Please design the upright that joins the bottom and top rails of a lab cart at each corner. The rails' facing surfaces are 480 mm apart.

Each rail has two lengthwise slots, 10 mm wide with 3 mm lips, 22.5 mm either side of its centreline. M8 × 25 screws with flanged heads can sit under those lips, pointing at the upright; a key reaches them from the rail's far side, through 7 mm holes on the slots' centrelines. Corner brackets on the face toward the cart's middle need M8 fixings 27 mm from each rail, 22.5 mm either side of centre. Larger gussets on the adjoining inner face need M8 at 28 and 68 mm from each rail, on that face's centreline.

It carries up to 800 N down, and 180 N sideways at the top when the drives push at their peak. A year's build takes 160. The cart is used indoors.

The upright fills a 480 mm gap and must stay square under a sideways push. I saw it from 45 × 90 mm slotted bar in 6063-T6, with the 90 mm side across the rails. The bar's two cores then stand 45 mm apart, in line with the rail slots.

Both cores are tapped M8, 25 mm deep, at each end. A 25 mm screw passes the 3 mm lip and engages 22 mm, almost three diameters. Two screws at each end also stop the leg from turning, which one would not.

Brackets and gussets need no holes. The wide face has slots 22.5 mm off centre and the narrow face has one in its middle, so slot nuts sit wherever those fittings need them.

The saw cut sets the height of the cart's top, so the four legs of a cart must match in length.

The part in build123d (millimetres):

```python
"""Leg, lying along x with the origin at mid-length; its ends, at x = -240 and 240, meet the rails."""

import math
from typing import NamedTuple
from build123d import *

PITCH = {2.5: 0.45, 3: 0.5, 4: 0.7, 5: 0.8, 6: 1, 8: 1.25}
TAP_DRILL = {2.5: 2.05, 3: 2.5, 4: 3.3, 5: 4.2, 6: 5, 8: 6.8}
SIDES = (-1, 1)
LEG_L = 480
CELL, CORE_D, CORE_FLAT, PROFILE_R, PROFILE_WALL = 45, TAP_DRILL[8], 8, 3, 1.6  # catalogue profile 45 x 90, slot 10
SLOT_W, SLOT_LIP, SLOT_ROOM, PROFILE_WEB, PROFILE_CROWN, CROWN_RIB = 10, 3, 20, 1.4, 2, (9, 5.5)
CORE_SCREW_L = 25
WAYS = {"+X": (1, 0, 0), "-X": (-1, 0, 0), "+Y": (0, 1, 0), "-Y": (0, -1, 0), "+Z": (0, 0, 1), "-Z": (0, 0, -1)}
DOWN = (Align.CENTER, Align.CENTER, Align.MAX)


def point(way, level, spot):
    """A point of the face that looks this way; spot holds its other two coordinates in order."""
    at = list(spot)
    at.insert("XYZ".index(way[1]), level)
    return Vector(*at)


class Holes(NamedTuple):
    """Like holes in the face that looks one way and lies at level."""
    way: str
    level: float
    spots: list
    d: float
    depth: float
    through: bool = False
    thread: float = 0
    thread_depth: float = 0
    head: tuple = (0, 0)
    fit: bool = False
    lead_in: float = 0
    length: float = 0  # of a slot, along x

    def mouths(self, down=0):
        return [Plane(point(self.way, self.level, s), z_dir=WAYS[self.way]).location * Pos(0, 0, -down) for s in self.spots]

    def seats(self):
        return self.mouths(self.head[1])


def tapped(way, level, spots, size, depth, through=False):
    return Holes(way, level, spots, TAP_DRILL[size], depth if through else depth + 3 * PITCH[size], through, size, depth)


def drill(*patterns):
    """Cuts the holes from the piece in hand."""
    for h in patterns:
        with Locations(*h.mouths()):
            for d, depth in ((h.thread, h.thread_depth), h.head, (h.d, h.depth * (h.depth > h.thread_depth))):
                if depth:
                    Cylinder(d / 2, depth, align=DOWN, mode=Mode.SUBTRACT)
            if h.lead_in:
                Cone(h.d / 2, h.d / 2 + h.lead_in, h.lead_in, align=DOWN, mode=Mode.SUBTRACT)


def oblong(u0, u1, v0, v1, r=0):
    return [(u0, v0, r), (u1, v0, r), (u1, v1, r), (u0, v1, r)]


def mirrored(half):
    """A whole outline from its right half, which runs from bottom to top."""
    return half + [(-u, *rest) for u, *rest in reversed(half)]


def arcs(corners):
    """For each corner (u, v, radius) of an outline: where its rounding starts, its middle, its end and its centre."""
    found = []
    for k, (u, v, *r) in enumerate(corners):
        at = Vector(u, v)
        if not (r and r[0]):
            found.append((at, at, at, None))
            continue
        back, on = ((Vector(*corners[(k + step) % len(corners)][:2]) - at).normalized() for step in SIDES)
        half, inward = math.radians(back.get_angle(on)) / 2, (back + on).normalized()
        centre = at + inward * (r[0] / math.sin(half))
        found.append((at + back * (r[0] / math.tan(half)), centre - inward * r[0], at + on * (r[0] / math.tan(half)), centre))
    return found


def outline(corners):
    """The face within an outline of straight lines and rounded corners."""
    rounds, edges = arcs(corners), []
    for (start, middle, end, centre), following in zip(rounds, rounds[1:] + rounds[:1]):
        if centre is not None:
            edges.append(Edge.make_three_point_arc(start, middle, end))
        if (following[0] - end).length > 1e-6:
            edges.append(Edge.make_line(end, following[0]))
    face = Face(Wire(edges))
    return face if face.normal_at().Z > 0 else -face


def polar(r, degrees):
    return r * math.cos(math.radians(degrees)), r * math.sin(math.radians(degrees))


CORE_DIAGONAL = CORE_FLAT / math.sqrt(2)
CORE_EDGE = [(CORE_FLAT, 2 * CORE_DIAGONAL - CORE_FLAT), (CORE_DIAGONAL + PROFILE_WEB / 2, CORE_DIAGONAL - PROFILE_WEB / 2)]  # an octagon


def frame_slot(at, turn):
    """The corners of one 10 mm slot of the profile cell centred at y = at, in the face that looks toward turn degrees."""
    face, lip, room = CELL / 2, CELL / 2 - SLOT_LIP, SLOT_ROOM / 2
    half = [*CORE_EDGE, (room + PROFILE_WEB, room), (lip, room), (lip, SLOT_W / 2), (face, SLOT_W / 2)]
    c, s = (round(v) for v in polar(1, turn))
    return [(at + c * u - s * v, s * u + c * v) for u, v in [(u, -v) for u, v in reversed(half)] + half]


PROFILE_HALF = [*frame_slot(CELL / 2, 270), (CELL, -CELL / 2, PROFILE_R), *frame_slot(CELL / 2, 0), (CELL, CELL / 2, PROFILE_R),
                *frame_slot(CELL / 2, 90)]
PROFILE = mirrored(PROFILE_HALF)
VOID_IN, VOID_OUT = SLOT_ROOM / 2 + PROFILE_WALL, CELL / 2 - PROFILE_WALL
MIDDLE_VOID = [*[(CELL / 2 - u, v) for u, v in CORE_EDGE], (CELL / 2 - VOID_IN, VOID_IN - PROFILE_WEB),
               (CELL / 2 - VOID_IN, CELL / 2 - PROFILE_CROWN), (CROWN_RIB[0] / 2, CELL / 2 - PROFILE_CROWN),
               (CROWN_RIB[0] / 2, CELL / 2 - CROWN_RIB[1])]
PROFILE_VOIDS = [mirrored([(u, -v) for u, v in reversed(MIDDLE_VOID)] + MIDDLE_VOID),
                 *[oblong(i * (CELL / 2 + VOID_IN), i * (CELL / 2 + VOID_OUT), j * VOID_IN, j * VOID_OUT, 1.2) for i in SIDES
                   for j in SIDES]]
CORES = [(side * CELL / 2, 0) for side in SIDES]
LEG_TAPS = [tapped(way, side * LEG_L / 2, CORES, 8, CORE_SCREW_L) for way, side in (("-X", -1), ("+X", 1))]


def frame_member(length, *holes):
    """A length of the 45 x 90 profile along x."""
    with BuildPart() as member:
        with BuildSketch(Plane.YZ):
            add(outline(PROFILE))
            add([outline(void) for void in PROFILE_VOIDS], mode=Mode.SUBTRACT)
            with Locations(*CORES):
                Circle(CORE_D / 2, mode=Mode.SUBTRACT)
        extrude(amount=length / 2, both=True)
        drill(*holes)
    return member.part


result = frame_member(LEG_L, *LEG_TAPS)
```
